- Cools a vacuum pump: draws air through a guard and throws it outwards over a warm wall. 1,500 rpm, up to 70 °C, 3,000 a year.
- Datum: motor shaft's shoulder; distances run towards the shaft's end.
- Shaft 14 mm, 30 mm long, with a 5 mm key whose top is 9 mm from the axis.
- A coupling, 32 mm across, starts at 12 mm and extends well past 41 mm. It holds the fan against the shoulder.
- Its set screw lies at 21 mm, 135° from the key, clockwise seen from the motor. A driver must reach it.
- Guard sheet from 17 to 18 mm, with a 42 mm eye and vents out to 38.5 mm radius.
- Room for blades: beyond the guard to 46 mm, 104 mm across.

The air is wanted beyond the guard, but the coupling occupies the shaft there. So the fan is a cup: it sits on the shaft behind the coupling, reaches over it through the guard's eye, and carries its blades on a disc at the far end.

At 3,000 a year this shape suits injection moulding, and PA6-GF30 stays stiff when warm. The cup is about 38 mm outside, which leaves 2 mm in the eye. Inside it narrows from 34.4 to 33.4 mm, as draft, and still clears the coupling.

The disc is 96 mm across, leaving 4 mm to the room's wall. Twelve straight blades, 22 mm long and 16.5 mm high, face the vents and end 4 mm from the guard.

A 12 mm hub with a moulded keyway fills the space from shoulder to coupling, so the fan needs no fixing of its own. A 6 mm hole, drilled in a jig, lets the driver through.

The model, in CadQuery:

```python
"""Fan. z = 0 is where the coupling starts, 12 mm from the shaft's shoulder, and z points to the motor."""

from math import cos, radians, sin, sqrt, tan
import cadquery as cq

KEY_HOLE_D = 6  # to the set screws of the coupling
SHAFT_END_D = 14
KEY_W = 5
HUB_L = 18
KEYWAY_TO = 9.3
SET_ANGLE = 135  # from the keyway to the set screw
FAN_D, FAN_HUB_L, FAN_T, CUP_D, CUP_L, BLADES, BLADE_L, BLADE_H = 96, 12, 2.5, 38, 29, 12, 22, 16.5


def bore(start, way, d, depth):
    return cq.Workplane(cq.Plane(origin=start, xDir=(0, 0, 1), normal=way)).circle(d / 2).extrude(depth)


def turned(points):
    """A solid about z from (radius, z) points."""
    return cq.Workplane("XZ").polyline(points).close().revolve(360, (0, 0, 0), (0, 1, 0))


def radial(angle):
    return cq.Vector(cos(radians(angle)), sin(radians(angle)), 0)


def fan_cup():
    return turned([(0, -CUP_L), (CUP_D / 2 - 1.8, -CUP_L), (CUP_D / 2 - 2.3, 0), (0, 0)])


def keyed_outline(z, grow):
    """The shaft hole with its keyway at height z, wider by grow all round."""
    r = SHAFT_END_D / 2 + 0.05 + grow
    w = (KEY_W + 0.15) / 2 + grow
    end = KEYWAY_TO + grow
    x = sqrt(r**2 - w**2)
    return (
        cq.Workplane("XY", origin=(0, 0, z))
        .moveTo(x, -w)
        .lineTo(end, -w)
        .lineTo(end, w)
        .lineTo(x, w)
        .threePointArc((-r, 0), (x, -w))
        .close()
        .val()
    )


def fan_moulding():
    """A cup reaches over the coupling and through the guard; the blades stand on the disc at its far end."""
    disc = FAN_T - CUP_L
    blades = (
        cq.Workplane("XY", origin=(0, 0, disc))
        .polarArray(FAN_D / 2 - 1 - BLADE_L / 2, 0, 360, BLADES)
        .rect(BLADE_L, 2)
        .extrude(BLADE_H, taper=1)
    )
    shaft_hole = cq.Solid.makeLoft(
        [keyed_outline(0, 0), keyed_outline(FAN_HUB_L, FAN_HUB_L * tan(radians(0.6)))]
    )
    return (
        turned([(0, -CUP_L), (FAN_D / 2, -CUP_L), (FAN_D / 2, disc), (CUP_D / 2 + 0.3, disc), (CUP_D / 2 - 0.2, FAN_T), (12.4, FAN_T), (11.4, FAN_T + 1), (11.2, FAN_HUB_L), (0, FAN_HUB_L)])
        .union(blades)
        .cut(fan_cup())
        .cut(cq.Workplane(obj=shaft_hole))
    )


result = fan_moulding().cut(bore((0, 0, -HUB_L / 2), radial(-SET_ANGLE), KEY_HOLE_D, CUP_D / 2 + 1))
```
